At the top of a climbing robot's torso two upright 8 mm plates end side by side, their middles 160 mm apart, and the head stands above them. This part ties the plates and carries the head and shoulder cover, together under 2 kg. From its centre, each plate's 60 mm top edge offers two M5 threads, 18 mm in front and 18 behind. The head's foot has four M4 threads on a 36 mm square and a 20 mm cable hole in the middle. The cover's 3 mm floor, with holes to match, is clamped between that foot and this part. Only one plate is driven, so with the far arm loaded this part may have to pass about 290 N, front to back, from one plate to the other. The cover leaves 115 mm front to back and 250 across. 50 a year.

Keeping the two plates from sliding past each other matters more here than the head's weight. A flat bar lying across them is stiff in just that direction, so I laser-cut one from 10 mm 6061-T6, 172 long and 60 deep, and drill the small holes in a jig.

With both ends held, 290 N over the 160 mm span bends the bar by 290 × 80 = 23 N·m. On a 10 × 60 section, less two 5.5 mm screw holes, that is about 5 MPa. The depth is there for the screws: at 36 mm apart each M5 pair resists the twist with about 650 N a screw.

The bar reaches 2 mm past the plates' outer faces, so their top edges are covered, but for up to 1 mm at the outer corners, where the bar is rounded. Four 4.5 mm holes take the head's screws from below, and a 20 mm hole lets the camera cable up into the neck.

The part in CadQuery (millimetres):

```python
"""Yoke beam."""

import cadquery as cq

CLEAR = {2.5: 2.9, 3: 3.4, 4: 4.5, 5: 5.5, 6: 6.6, 8: 9, 10: 11, 12: 13.5}
SPINE_INSIDE = 76
SPINE_THICK = 8
YOKE_BEAM_DEPTH, YOKE_BEAM_THICK = 60, 10
NECK_SCREWS = 36

SPINE_OUTSIDE = SPINE_INSIDE + SPINE_THICK
SPINE_MIDDLE = SPINE_INSIDE + SPINE_THICK / 2
YOKE_BEAM_SCREWS = (-18, 18)


def make_yoke_beam():
    """Ties the two plates, and carries the shoulder cover and the head. x runs forward, y across the plates, and z = 0 rests on their top edges."""
    t = YOKE_BEAM_THICK
    return (
        cq.Workplane("XY")
        .rect(YOKE_BEAM_DEPTH, 2 * SPINE_OUTSIDE + 4)
        .extrude(t)
        .edges("|Z")
        .fillet(5)
        .faces(">Z")
        .workplane(origin=(0, 0, t))
        .pushPoints([(z, y * SPINE_MIDDLE) for z in YOKE_BEAM_SCREWS for y in (-1, 1)])
        .hole(CLEAR[5])
        .rarray(NECK_SCREWS, NECK_SCREWS, 2, 2)
        .hole(CLEAR[4])
        .pushPoints([(0, 0)])
        .hole(20)
    )


result = make_yoke_beam()
```
